- Output gear and one half of an overload clutch in a toy's gearbox.
- Datum: its shaft's axis, and the mid-plane of the gear that it drives.
- Shaft: 2 mm steel pin, knurled where this part sits, which must turn with it.
- Drives a 36-tooth gear, module 0.5, 20°, 3.2 mm wide and 19 mm across, at a centre distance of 11.95 mm. The reduction is 36:11.
- The clutch's other half is a 30-tooth worm wheel, 16 mm across, loose on the same pin. Its near face lies 3.7 mm from the mid-plane and can be shaped to match. A spring presses it on with 2.0 N, rising 0.64 N per mm. The worm, 5 mm in pitch diameter, takes about a tenth of the clutch's torque; it also pushes the wheel along the pin, toward this part or away from it with the direction of turning.
- Clutch torque: carry 7 mN m in running; slip well before 28 mN m, in both directions, and engage again by itself.
- A wall stands 2.3 mm from the mid-plane on the other side.
- 250 rpm, greased; 100,000 a year.

Eleven teeth would be undercut at 20°, so the profile is shifted by 0.4 of the module, just over the 0.36 needed. That also uses the extra 0.2 mm in the centre distance.

The teeth run from 2.1 mm on the wall's side to a flange 8 mm across. The flange starts at 2.3 mm, which clears the driven gear's face by 0.7 mm, and ends at 3.7 mm, where the wheel bears.

Four V-shaped ribs stand 0.6 mm high on the flange. Their flanks slope at about 45° on both sides, so they would slip alike either way but for the worm's push. Over the crests the spring gives 2.0 + 0.6 × 0.64 = 2.4 N. At a mean radius of 2.75 mm, with friction of 0.2 to 0.4, that is about 10 to 15 mN m without the worm's push. The push is 0.1 / 2.5 = 0.04 N per mN m, with the spring or against it, which makes about 12 to 21 mN m in one direction and 8 to 12 in the other: both between running and stall, the second with little to spare over the 7 mN m of running.

Acetal wears slowly as the ribs ratchet. It is injection moulded in one piece, with a 1.98 mm bore pressed on the pin.

The part in build123d (millimetres):

```python
"""Pinion."""

from math import acos, cos, degrees, pi, radians, sin, tan
from build123d import *

SIDES = (-1, 1)
MODULE = 0.5
BACKLASH = 0.1
HUB = 4.2
PIN_PRESS = 1.98
PINION_TEETH = 11
PINION_SHIFT = 0.4
CLUTCH_FACE = 3.7
CLUTCH_DOGS = 4


def toward(centre, distance, angle):
    return centre[0] + distance * cos(radians(angle)), centre[1] + distance * sin(radians(angle))


def path(items, place):
    """A closed wire through points; a list among them is one smooth curve. place puts each point in space."""
    runs = [[Vector(place(p)) for p in (item if isinstance(item, list) else [item])] for item in items]
    edges = []
    for run, following in zip(runs, runs[1:] + runs[:1]):
        if len(run) > 1:
            edges.append(Edge.make_spline(run))
        if (run[-1] - following[0]).length > 1e-6:
            edges.append(Edge.make_line(run[-1], following[0]))
    return Wire(edges)


def rod(a, b, d, end_d=None):
    a, b = Vector(a), Vector(b)
    plane, length = Plane(a, z_dir=b - a), (b - a).length
    return Solid.make_cylinder(d / 2, length, plane) if end_d in (None, d) else Solid.make_cone(d / 2, end_d / 2, length, plane)


def across(outline, y0, y1):
    """An (x, z) outline drawn from y0 to y1."""
    return Solid.extrude(Face(path(outline, lambda p: (p[0], y0, p[1]))), (0, y1 - y0, 0))


def teeth(count, shift=0, backlash=BACKLASH):
    """Involute outline, 20 degrees, with the middle of a tooth on +x."""
    pitch = MODULE * count / 2
    base, tip, root = pitch * cos(radians(20)), pitch + MODULE * (1 + 0.7 * shift), pitch - MODULE * (1.25 - shift)
    involute = lambda a: tan(a) - a
    half = lambda r: degrees((MODULE * (pi / 2 + 2 * shift * tan(radians(20))) - backlash / 2) / (2 * pitch) + involute(radians(20)) - involute(acos(min(base / r, 1))))
    low, edges = max(base, root), []
    for k in range(count):
        at = lambda r, way, step=0: toward((0, 0), r, 360 * (k + step) / count + way * half(r))
        for way in SIDES:
            edges.append(Edge.make_three_point_arc(at(low, way), at((low + tip) / 2, way), at(tip, way)))
            if low > root:
                edges.append(Edge.make_line(at(root, way), at(low, way)))
        edges += [Edge.make_three_point_arc(at(tip, -1), at(tip, 0), at(tip, 1)), Edge.make_three_point_arc(at(root, 1), at(root, 0, 0.5), at(root, -1, 1))]
    return Face(Wire(edges))


def clutch_dogs(out=0):
    """V-shaped ribs on the pinion's flange. On overload they slip out of the worm wheel at about 8 to 21 mN m, depending on friction and direction: above the running torque of 7, below the 28 of the motor's stall."""
    section = [(-0.8 - out, CLUTCH_FACE - 0.01), (0.8 + out, CLUTCH_FACE - 0.01), (0.2 + out, CLUTCH_FACE + 0.6 + out), (-0.2 - out, CLUTCH_FACE + 0.6 + out)]
    return [Rot(0, 0, 360 * k / CLUTCH_DOGS) * across(section, 1.8 - 2 * out, 3.7 + 2 * out) for k in range(CLUTCH_DOGS)]


with BuildPart() as pinion:
    extrude(Pos(0, 0, -HUB / 2) * teeth(PINION_TEETH, PINION_SHIFT), HUB + 0.2, dir=(0, 0, 1))
    add(rod((0, 0, HUB / 2 + 0.2), (0, 0, CLUTCH_FACE), 8))
    add(clutch_dogs())
    Hole(PIN_PRESS / 2)

result = pinion.part
```
